One lid closes the air duct and both greased gear rooms of a window cleaning robot, 50,000 a year.

Datum: its underside; fan axis at the origin. Everything below repeats after half a turn, except the fan and tank screws and the circuit board with its rest.

- Bearing, 21 x 5, at X = 73.5, heights 7.2 to 12.2; 40 N sideways.
- Gear pin, 3 mm, at (93.5, 20.7), top at 13.4.
- Output gear, 49.8 mm, on the bearing's axis, teeth up to 3; worm wheel, 30.4 mm, on the gear pin, top at 9.5, to be kept on its pinion.
- Motor, 27.7 mm, lying along X at Y = 38.7, height 6.5, from X = 36.5 to 77.
- Worm bearing, 7 mm, at (105.8, 38.7), top at 10, to be kept down.
- Chassis screws, 2.9 mm: (116, 37), (92, -26.3), (31.5, -33); also singly (29, 50), (-29, -48).

Fan: inlet collar 26.8 mm, which spins with the impeller; housing walls of 39 mm inside radius about two centres 2.6 mm off the axis, at 45 and 225°; four housing screws at radius 46.5, angles -25, 118, 155, 298°, seat height 12. Tank screws at (91.4, -15) and (103.1, 16.9), height 22.4.

Foam, 2 mm free, seals to walls whose tops are at -1.35. Suction 3 kPa. A circuit board lies at 18 over the far gear room; its corner without a post needs a rest at (-50, -6).

So many seats at different heights in one piece call for a moulding. ABS at 1.8 mm is stiff enough for 3 kPa, with a low grid of ribs on the flat gear domes.

The flange follows the walls below and squeezes the foam from 2 to 1.35 mm. Domes 15 mm high cover the gears and pass under the board with their ribs. Rounded humps cover the motors with 0.75 mm of air round each can, except at two ribs in each hump, which stand 0.25 mm off the can and catch it in a fall.

The bearing seats are moulded with stock and then bored to 20.94 mm, since a moulded hole wouldn't hold that press fit. The pin holes are reamed to 3.03 mm, so the lid slides on over pins that are already fixed below.

A finger ends 0.05 mm above each worm bearing and keeps it in its pocket without clamping it. The fan's inlet is a 27.8 mm hole, 0.5 mm clear of the collar. Low lips beside it centre the fan housing. Bosses for housing and tank stand on the lid itself, so both are fitted from above.

The part in FreeCAD (millimetres):

```python
"""Duct cover. Lid of the air duct and the gear rooms: gear domes, motor humps, upper bearing seats and the fan's inlet. The moulding has stock in its seats; with stock = 0 they are drawn as bored and reamed.
The underside is at Z = 33, so heights here are 33 mm more than in the brief."""

import math
import FreeCAD as App
import Part
from FreeCAD import Vector

WHEEL_X = 73.5
THIN = 1.8
RIB = 1.2
CREASE = 58.5
PILOT, CLEAR, BOSS = 2.3, 3.2, 6    # for 2.9 thread-forming screws
SPUR_M = 0.8
PINION_TEETH = 11
GEAR_TEETH = 61
WORM_M, WORM_TEETH, WORM_PITCH_R = 0.8, 36, 3.6
SPUR_CENTRES, CLUSTER_ANGLE, WORM_WHEEL_R = SPUR_M * (PINION_TEETH + GEAR_TEETH) / 2, 46, WORM_M * WORM_TEETH / 2
CLUSTER_X = WHEEL_X + SPUR_CENTRES * math.cos(math.radians(CLUSTER_ANGLE))
CLUSTER_Y = SPUR_CENTRES * math.sin(math.radians(CLUSTER_ANGLE))
MOTOR_X, MOTOR_Y, MOTOR_Z = 77, CLUSTER_Y + WORM_WHEEL_R + WORM_PITCH_R, 39.5
MOTOR_D = 27.7
CRADLES = (45, 70)
WORM_END = 104.3
TAIL_D = 7
TAIL_W = 3
PINION_Z = 28.5
PINION_L = 14
SPLINE_R = 5
PIN_D, PIN_L, PIN_Z, PIN_CORE = 3, 22, 24.4, 2.5
PIN_FREE = PIN_D + 0.03
PIN_TOP = PIN_Z + PIN_L + 0.2
BEARING_D = 21
BEARING_W = 5
BEARING_Z, BEARING_SEAT = (24.5, 40.2), BEARING_D - 0.06
DUCT_Z = 33
DUCT_TOP, DOME_Z = DUCT_Z + THIN, 48
ROOM_R, HUMP_R, HUMP_X, HUMP_Y = 26, 14.6, (35, 87), 24
ROOM_X, AIR_Y = WHEEL_X - ROOM_R, HUMP_Y - THIN
GEAR_END = [(90.4, -ROOM_R, ROOM_R - 1), (110, 17.2, 16.3), (110, 45.2, 3)]
MOTOR_BAY = [(HUMP_X[1], GEAR_END[2][1], 3.5), (HUMP_X[1], MOTOR_Y + HUMP_R, 2), (HUMP_X[0], MOTOR_Y + HUMP_R, 2)]
DOME = GEAR_END + [(ROOM_X, GEAR_END[2][1], 3), (ROOM_X, -ROOM_R, ROOM_R - 1)]
AIR_SIDE = [(-25, AIR_Y, 20), (-38, ROOM_R, 20)]
DUCT = [(s * x, s * y, r) for s in (1, -1) for x, y, r in GEAR_END + MOTOR_BAY + [(HUMP_X[0], AIR_Y, 5)] + AIR_SIDE]
DUCT_SCREWS = [(29, 50), (-29, -48)] + [(s * x, s * y) for x, y in ((116, 37), (92, -26.3), (31.5, -33)) for s in (1, -1)]
SCROLL_R = 39
SCROLL_OFFSET = 2.6
OUTLET_ANGLE = 45
OUTLET_L = 22
FAN_TOP = 45
FAN_EAR_R = 46.5
FAN_EARS = (-25, 118, 155, 298)
EYE_R = 12
DISC_T = 1.4
TANK_ANGLE = -20
TANK_TOP = 55.4
TANK_EARS = [(22, -8), (22, 26)]
BOARD_Z = 51


def polar(r, angle):
    return r * math.cos(math.radians(angle)), r * math.sin(math.radians(angle))


def rect(x0, x1, y0, y1):
    return [(x0, y0), (x1, y0), (x1, y1), (x0, y1)]


def outline(corners, grow=0.0, z=0.0):
    """A closed wire through corners (x, y, radius), counter-clockwise, moved outward by grow."""
    spots, turns = [Vector(c[0], c[1], z) for c in corners], []
    for k, corner in enumerate(corners):
        p, r = spots[k], corner[2] if len(corner) > 2 else 0
        u, v = (p - spots[k - 1]).normalize(), (spots[(k + 1) % len(spots)] - p).normalize()
        turn = math.atan2(u.cross(v).z, u.dot(v))
        side, a, b = math.copysign(1, turn), Vector(u.y, -u.x, 0), Vector(v.y, -v.x, 0)
        if r and r + side * grow > 0.05:
            centre = p - u * (r * math.tan(abs(turn) / 2)) - a * (r * side)
            turns.append([centre + n * (r * side + grow) for n in (a, (a + b).normalize(), b)])
        else:
            turns.append([p + (a + b) * (grow / (1 + math.cos(turn)))])
    edges = []
    for before, points in zip(turns[-1:] + turns, turns):
        if (points[0] - before[-1]).Length > 1e-5:
            edges.append(Part.LineSegment(before[-1], points[0]).toShape())
        if len(points) == 3:
            edges.append(Part.Arc(*points).toShape())
    return Part.Wire(edges)


def flank(low, high):
    """The plane or cone between two like edges."""
    a, b = low.valueAt(low.FirstParameter), high.valueAt(high.FirstParameter)
    if isinstance(low.Curve, Part.Line):
        return Part.Face(Part.makePolygon([a, low.valueAt(low.LastParameter), high.valueAt(high.LastParameter), b, a]))
    angle = math.degrees(low.LastParameter - low.FirstParameter)
    return Part.LineSegment(a, b).toShape().revolve(low.Curve.Center, low.Curve.Axis, angle)


def prism(corners, z0, z1, grow=0.0, draft=0.7):
    """The outline raised from z0 to z1; it narrows on its way by the draft."""
    if not draft:
        return Part.Face(outline(corners, grow, z0)).extrude(Vector(0, 0, z1 - z0))
    foot, head = outline(corners, grow, z0), outline(corners, grow - math.tan(math.radians(draft)) * abs(z1 - z0), z1)
    return Part.Solid(Part.Shell([Part.Face(foot), Part.Face(head), *map(flank, foot.Edges, head.Edges)]))


def turned(*corners):
    """A body of revolution about Z, from corners (radius, z)."""
    points = [Vector(r, 0, z) for r, z in corners]
    return Part.Face(Part.makePolygon(points + points[:1])).revolve(Vector(0, 0, 0), Vector(0, 0, 1), 360)


def peg(d, z0, z1, draft=0.7, at=(0, 0)):
    """A round boss or hole, d across at z0, that narrows toward z1 by the draft."""
    tip = d / 2 - math.tan(math.radians(draft)) * abs(z1 - z0)
    return turned((0, z0), (d / 2, z0), (tip, z1), (0, z1)).translated(Vector(at[0], at[1], 0))


def rib(a, b, z0, z1, t=RIB):
    """A drafted rib from a to b that stands on z0."""
    way = Vector(b[0] - a[0], b[1] - a[1], 0)
    bar = prism(rect(0, way.Length, -t / 2, t / 2), z0, z1, draft=0.6)
    return bar.rotated(Vector(0, 0, 0), Vector(0, 0, 1), math.degrees(math.atan2(way.y, way.x))).translated(Vector(a[0], a[1], 0))


def ear(at, root, r=3.7):
    """The outline of a lug that reaches from root out round at."""
    u = Vector(at[0] - root[0], at[1] - root[1], 0).normalize() * r
    v = Vector(-u.y, u.x, 0)
    return [(p[0] + w.x, p[1] + w.y, edge) for p, w, edge in ((root, v * -1, 0), (at, u - v, r), (at, u + v, r), (root, v, 0))]


def pilot(at, z0, z1, d=PILOT):
    """The cored hole for a thread-forming screw, d across at half its depth, with its lead-in at z0."""
    lead, lean = math.copysign(0.4, z1 - z0), math.tan(math.radians(0.55)) * abs(z1 - z0) / 2
    hole = turned((0, z0), (d / 2 + lean + 0.4, z0), (d / 2 + lean, z0 + lead), (d / 2 - lean, z1), (0, z1))
    return hole.translated(Vector(at[0], at[1], 0))


def both(*shapes):
    """The shapes at the tank end, and again half a turn about the fan."""
    return [shape.rotated(Vector(0, 0, 0), Vector(0, 0, 1), turn) for turn in (0, 180) for shape in shapes]


def along_x(shape, y=0.0, z=0.0):
    """Lays a shape's Z along X, and its Y along Z."""
    return shape.rotated(Vector(0, 0, 0), Vector(1, 1, 1), 120).translated(Vector(0, y, z))


TANK_PLACE = App.Placement(Vector(WHEEL_X, 0, 0), App.Rotation(Vector(0, 0, 1), TANK_ANGLE))
TAIL = Vector(WORM_END + TAIL_W / 2, MOTOR_Y, 0)
TAIL_POCKET = rect(-TAIL_W / 2 - 0.05, TAIL_W / 2 + 0.05, -TAIL_D / 2 - 0.02, TAIL_D / 2 + 0.02)


def screw_roots():
    """Each duct screw, and the nearest place on the wall."""
    middle = outline(DUCT, THIN / 2)
    return [(at, middle.distToShape(Part.Vertex(at[0], at[1], 0))[1][0][0]) for at in DUCT_SCREWS]


def bearing_seat(z0, mouth, end, stock):
    """A bored seat from its shoulder at z0 to its mouth, and the relief behind the shoulder that clears the inner ring."""
    r, lead = BEARING_SEAT / 2, math.copysign(0.5 + stock, mouth - z0)
    return turned((0, end), (r - 1.4, end), (r - 1.3, z0), (r - stock, z0), (r - stock, mouth - lead), (r + 0.5, mouth), (0, mouth))


def pin_hole(mouth, end, d):
    """The reamed hole for a gear pin; the cored hole runs on past it."""
    at, inward, flare = (CLUSTER_X, CLUSTER_Y), math.copysign(1, end - mouth), PIN_D / 2 + 0.4
    reamed = turned((0, mouth), (flare, mouth), (d / 2, mouth + inward * (flare - d / 2)), (d / 2, end), (0, end))
    return [reamed.translated(Vector(at[0], at[1], 0)), peg(PIN_CORE, end, end + 0.55 * inward, 0, at)]


def hump(grow=0.0):
    """The room over a drive motor; one corner gives way to the fan."""
    r, lean, base = HUMP_R + grow, 0.3, DUCT_Z - MOTOR_Z
    section = [(-r - lean, base), (r + lean, base), (r, r, r - 0.3), (-r, r, r - 0.3)]
    x0, x1 = HUMP_X
    ends = prism([(x0 + 6.2, HUMP_Y - 5), (x1, HUMP_Y - 5), (x1, 2 * MOTOR_Y), (x0, 2 * MOTOR_Y), (x0, HUMP_Y + 8)], DUCT_Z, CREASE, grow, 1)
    return along_x(prism(section, x0 - 4, x1 + 4, draft=0), MOTOR_Y, MOTOR_Z).common(ends)


def duct_rooms(grow=0.0):
    return both(prism(DOME, DUCT_Z, DOME_Z - THIN + grow, grow, 1), hump(grow))


def volute(grow):
    """Plan of the fan's casing: two half circles about offset centres, each running out straight to its outlet."""
    r = SCROLL_R + grow
    half = [(SCROLL_OFFSET - r, -r, r), (SCROLL_OFFSET + r, -r, r), (SCROLL_OFFSET + r, OUTLET_L), (0, OUTLET_L), (SCROLL_OFFSET - r, 0)]
    return both(Part.Face(outline(half)).rotated(Vector(0, 0, 0), Vector(0, 0, 1), OUTLET_ANGLE))


def scrolls(grow, t, start, end, z0, z1):
    """Two walls, t thick, along the casing's plan: from the angle start to so far past the half circle."""
    r, quarter = SCROLL_R + grow, (180 - start) / 4

    def corner(r, angle):
        return (*polar(r / math.cos(math.radians(quarter)), angle), r)

    def side(r):
        first = polar(math.hypot(r, t / 2), 180 + start - math.degrees(math.atan(t / 2 / r)))
        return [(*first, 0.4 * t), corner(r, 180 + start + quarter), corner(r, -quarter), (r, end, 0.4 * t)]

    wall = prism(side(r + t) + side(r)[::-1], z0, z1).translated(Vector(SCROLL_OFFSET, 0, 0))
    return both(wall.rotated(Vector(0, 0, 0), Vector(0, 0, 1), OUTLET_ANGLE))


FAN_LUGS = [ear(polar(FAN_EAR_R, a), polar(SCROLL_R - 2, a)) for a in FAN_EARS]
stock = 0.0

under, ears = DOME_Z - THIN, [polar(FAN_EAR_R, a) for a in FAN_EARS]
hub, cluster, pin_boss = Vector(WHEEL_X, 0, 0), Vector(CLUSTER_X, CLUSTER_Y, 0), PINION_Z + PINION_L + 0.4

plan = [Part.Face(outline(DUCT, 3.2))] + volute(THIN + 0.6)
plan += [Part.Face(outline(lug)) for lug in FAN_LUGS + [ear(at, root) for at, root in screw_roots()]]
plates = [face.translated(Vector(0, 0, DUCT_Z)).extrude(Vector(0, 0, THIN)) for face in plan]
lid = plates[0].multiFuse(plates[1:]).removeSplitter()
lid = lid.cut([Part.makeCylinder(CLEAR / 2, THIN, Vector(x, y, DUCT_Z)) for x, y in DUCT_SCREWS])
lid = lid.multiFuse(duct_rooms(THIN)).removeSplitter()

# stiffening grid and a round pad on each dome
grid = [rib((x, -20), (x, 22), DOME_Z, DOME_Z + 1.2) for x in (WHEEL_X - 12, WHEEL_X + 12)]
grid += [rib((51, y), (x, y), DOME_Z, DOME_Z + 1.2) for x, y in ((88, -12), (96, 0), (100, 12))]
lid = lid.multiFuse(both(*grid, peg(20, DOME_Z, DOME_Z + 1.2, 0, (WHEEL_X, 0)))).removeSplitter()
lid = lid.cut(duct_rooms()).removeSplitter()

# bearing seats, pin bosses, rings that keep the worm wheels on, fingers that keep the worms' bearings down, and ribs that catch the motors in a fall
ring = turned((SPLINE_R + 0.5, under), (SPLINE_R + 1.8, under), (SPLINE_R + 1.7, pin_boss + 0.2), (SPLINE_R + 0.6, pin_boss + 0.2))
lid = lid.multiFuse(both(
    peg(BEARING_D + 2 * THIN, under, BEARING_Z[1], at=(WHEEL_X, 0)),
    peg(6.6, under, pin_boss, at=(CLUSTER_X, CLUSTER_Y)),
    prism(TAIL_POCKET, under, MOTOR_Z + TAIL_D / 2 + 0.05, -0.1, 1).translated(TAIL),
    ring.translated(cluster))).removeSplitter()
seat = bearing_seat(BEARING_Z[1] + BEARING_W, BEARING_Z[1], under + 1, stock).translated(hub)
lid = lid.cut(both(seat, *pin_hole(pin_boss, PIN_TOP, PIN_FREE - 2 * stock)))
can = along_x(peg(MOTOR_D + 0.5, 0, MOTOR_X, 0), MOTOR_Y, MOTOR_Z)
cradles = [rib((x, MOTOR_Y - 16), (x, MOTOR_Y + 16), CREASE, MOTOR_Z + 9, 1.4).common(hump(THIN / 2)).cut(can) for x in CRADLES]
lid = lid.multiFuse(both(*cradles)).removeSplitter()

# fan inlet, the lips that centre the housing, and its bosses
lid = lid.multiFuse(scrolls(-RIB - 0.05, RIB, 60, 2, DUCT_TOP, DUCT_TOP + 1)).removeSplitter()
lid = lid.cut(peg(2 * (EYE_R + DISC_T + 0.5), DUCT_Z, DUCT_TOP, 0))
tank_ears = [TANK_PLACE.multVec(Vector(x, y, 0)) for x, y in TANK_EARS]
bosses = [peg(BOSS, DUCT_TOP, FAN_TOP, at=at) for at in ears] + [peg(BOSS, DOME_Z, TANK_TOP, at=at) for at in tank_ears]
lid = lid.multiFuse(bosses).removeSplitter()
lid = lid.cut([pilot(at, FAN_TOP, DUCT_TOP) for at in ears] + [pilot(at, TANK_TOP, DOME_Z - 1) for at in tank_ears])

# rest for the main board's free corner
lid = lid.fuse(rib((-50, -9), (-50, -3), DOME_Z, BOARD_Z - 0.1)).removeSplitter()

result = lid
Part.show(result)
```
